Under each motor of a small quadcopter sits a cushion that keeps the motor pressed up against its seat despite size errors and vibration. All heights are in mm above the floor, on the motor's axis; x points outboard.

- Housing floor: from 0 to 1.1, with a 2.1 hole at x 2. The housing's end wall is at x 3.7, and the side ribs leave 8.46 between them.
- Motor: 8.5 diameter. Its rim ends at height 3.5; inside the rim a cap 7.5 in diameter is recessed to 3.7.
- Push on the cap: 2 to 5 N, steady, without loading the rim.
- Two 0.8 leads come out of the cap side by side and turn inboard, and must not be crushed.
- It is put in by hand before the housing slides up over the motor, and must not turn or shift.

Yearly need: 200,000.

Natural rubber is soft enough to take up the size errors, and the shape presses in a plain two-plate mould. A full disc squeezed between floor and cap would be far too stiff, so only three pips, 1.4 mm across and 0.8 mm high, touch the cap. They stand 0.4 mm too tall when free and push with an estimated 3 N, still to be tested.

The disc below them is 7.6 mm across and ends at 3.3 mm, 0.2 mm short of the motor's rim. A slot 2.8 mm wide, open inboard, gives the two leads room to turn.

To place it, a 2 mm stud fills the hole in the housing's floor and ends level with the underside. One side of the disc is cut flat to lie along the end wall, so the slot keeps facing inboard.

CAD program (CadQuery, mm):

```python
"""Motor pad. Presses the can against its shoulder; the leads turn in its slot."""

import cadquery as cq

MOTOR_L = 20
CAP_RECESS = 0.2
MOTOR_TOP = 23.5
MOTOR_BOTTOM = MOTOR_TOP - MOTOR_L
POD_WALL = 1.1
PAD_D, PAD_TOP, PAD_SLOT, STUD_AT, STUD_D = 7.6, 3.3, 2.8, 2, 2
PIP_D, PIP_AT, PIP_SQUEEZE = 1.4, 2.6, 0.4  # three pips press with about 3 N

base = cq.Workplane("XY").workplane(offset=POD_WALL)
slot = (
    base.center(0.7 - PAD_D / 2, 0)
    .rect(PAD_D, PAD_SLOT)
    .extrude(PAD_TOP - POD_WALL)
    .edges("|Z")
    .fillet(0.6)
)
# flat against the pod's end wall
flat = base.center(PAD_D - 0.35, 0).rect(PAD_D, PAD_D).extrude(PAD_TOP - POD_WALL)
pips = (
    cq.Workplane("XY")
    .workplane(offset=PAD_TOP)
    .polarArray(PIP_AT, 0, 360, 3)
    .circle(PIP_D / 2)
    .extrude(MOTOR_BOTTOM + CAP_RECESS + PIP_SQUEEZE - PAD_TOP)
)
stud = cq.Workplane("XY").center(STUD_AT, 0).circle(STUD_D / 2).extrude(POD_WALL)

pad = (
    base.circle(PAD_D / 2)
    .extrude(PAD_TOP - POD_WALL)
    .cut(slot)
    .cut(flat)
    .union(pips)
    .union(stud)
)

result = pad
```
